A window washer hangs from a single point and carries its brush motor at the right end. Something must level it from the left, with a moment of about 2.15 kg m about the middle.

- It is fixed to the inner face of an 8 mm end plate, 552 mm left of the middle.
- M8 bolts come through that plate from outside, 120 mm from the brush's axis, 50 degrees above and below the horizontal, on the side away from the wall.
- The brush slides in from the wall side along the axis's height, so that half must stay free.
- Bearing nuts stand 45 mm above and below the axis, with 20 mm washers.
- A shroud of 193 mm inner radius surrounds it. The brush's end leaves 21 mm beside the plate.

It is splashed all day. We need 50 a year.

With its middle about 546 mm out, the weight has to be 2.15 / 0.546 = 3.9 kg. Steel plate gives that in a flat shape, so I look for the area that is free.

That area is a half ring on the side away from the wall. An outer radius of 180 mm leaves 13 mm to the shroud. The 75 mm inner radius clears the bearing's washers, which reach 55 mm. In 12 mm plate this comes to 41,900 mm² × 12 mm × 7.85 g/cm³ = 3.9 kg, and 9 mm of the room beside the brush is left.

Two M8 threads are tapped straight into the plate, so no nuts stand toward the turning brush. The four corners are rounded to 12 mm.

S235 is the cheapest dense material here. The laser cuts the outline, the holes are drilled and tapped, and powder coat keeps off the rust.

The model, in CadQuery:

```python
"""Balance weight."""

import math
import cadquery as cq

WEIGHT_T, WEIGHT_R, WEIGHT_BORE_R, WEIGHT_BOLT_R, WEIGHT_BOLT_ANGLES = 12, 180, 75, 120, (130, 230)  # levels the washer against its gearmotor


def polar(r, angle):
    return r * math.cos(math.radians(angle)), r * math.sin(math.radians(angle))


WEIGHT_BOLTS = [polar(WEIGHT_BOLT_R, angle) for angle in WEIGHT_BOLT_ANGLES]

weight = (
    cq.Workplane("XY")
    .moveTo(0, WEIGHT_BORE_R)
    .lineTo(0, WEIGHT_R)
    .threePointArc((-WEIGHT_R, 0), (0, -WEIGHT_R))
    .lineTo(0, -WEIGHT_BORE_R)
    .threePointArc((-WEIGHT_BORE_R, 0), (0, WEIGHT_BORE_R))
    .close()
    .extrude(WEIGHT_T)
    .edges("|Z")
    .fillet(WEIGHT_T)
    .faces(">Z")
    .workplane(origin=(0, 0, 0))
    .pushPoints(WEIGHT_BOLTS)
    .hole(8)  # M8
)

result = weight
```
